Drive wheels of an indoor laboratory robot need a soft running surface that grips a smooth floor and survives being steered on the spot.

- Hub: aluminium rim, 95 mm across and 18 mm wide, with a rib 99 mm across and 8 mm wide round its middle.
- The axle runs 55 mm above the floor.
- The fork leaves a gap 26 mm wide, centred on the wheel, with a roof 59 mm above the axle.
- Load: about 520 N normally, 1050 N when two wheels carry the machine; up to 115 N of drive force.
- The wheel is steered about an upright axis 20 mm from its contact point, so the contact twists on the floor. Steering torque is limited, so keep that friction low.
- 80 pieces a year.

A band glued or stretched on could creep under drive and side load, so the tread is injection-moulded in TPU with the hub standing in the mould. It flows round the hub's rib, which then locks it sideways. Driving asks little of the bond: 115 N at the floor is 133 N at the rim, over π × 95 × 18 = 5370 mm², or 0.025 MPa. But there must be a bond: the rib runs all round, so it can't keep the tread from turning on the hub, and TPU hardly sticks to bare aluminium. The rim must be grit-blasted and coated with a bonding primer for TPU before the hub goes into the mould.

The axle height fixes the outside at 110 mm. That leaves 5.5 mm of TPU over the rib, and over the rim 7.5 mm beside the rib, thinning to 4.8 mm at the rim's edges under the rounded corners. The tread is 20 mm wide, 1 mm past the rim on each side, and clears the fork by 3 mm at the sides and 4 mm above.

The outer corners are rounded to 6 mm, so only 8 mm of the width is flat. Twisting friction grows with contact width, so this narrow flat costs the steering much less than the full 20 mm would.

The part in CadQuery (millimetres):

```python
"""Tread. The axle lies along z, and the origin is the wheel's centre, 55 above the floor."""

import cadquery as cq

EDGE = 0.4
WHEEL_D = 110
TREAD_W = 20
TREAD_ROUND = 6
RIM_D, RIB_D, RIB_W = 95, 99, 8  # the rib keys the tread to the hub

rib = (
    cq.Workplane("XZ")
    .polyline([
        (RIM_D / 2 - 1, -RIB_W / 2),
        (RIB_D / 2 - EDGE, -RIB_W / 2),
        (RIB_D / 2, -RIB_W / 2 + EDGE),
        (RIB_D / 2, RIB_W / 2 - EDGE),
        (RIB_D / 2 - EDGE, RIB_W / 2),
        (RIM_D / 2 - 1, RIB_W / 2),
    ])
    .close()
    .revolve(360, (0, 0), (0, 1))
)

result = (
    cq.Workplane("XZ")
    .moveTo(RIM_D / 2, -TREAD_W / 2)
    .lineTo(WHEEL_D / 2 - TREAD_ROUND, -TREAD_W / 2)
    .tangentArcPoint((TREAD_ROUND, TREAD_ROUND))
    .lineTo(WHEEL_D / 2, TREAD_W / 2 - TREAD_ROUND)
    .tangentArcPoint((-TREAD_ROUND, TREAD_ROUND))
    .lineTo(RIM_D / 2, TREAD_W / 2)
    .close()
    .revolve(360, (0, 0), (0, 1))
    .cut(rib)
)
```
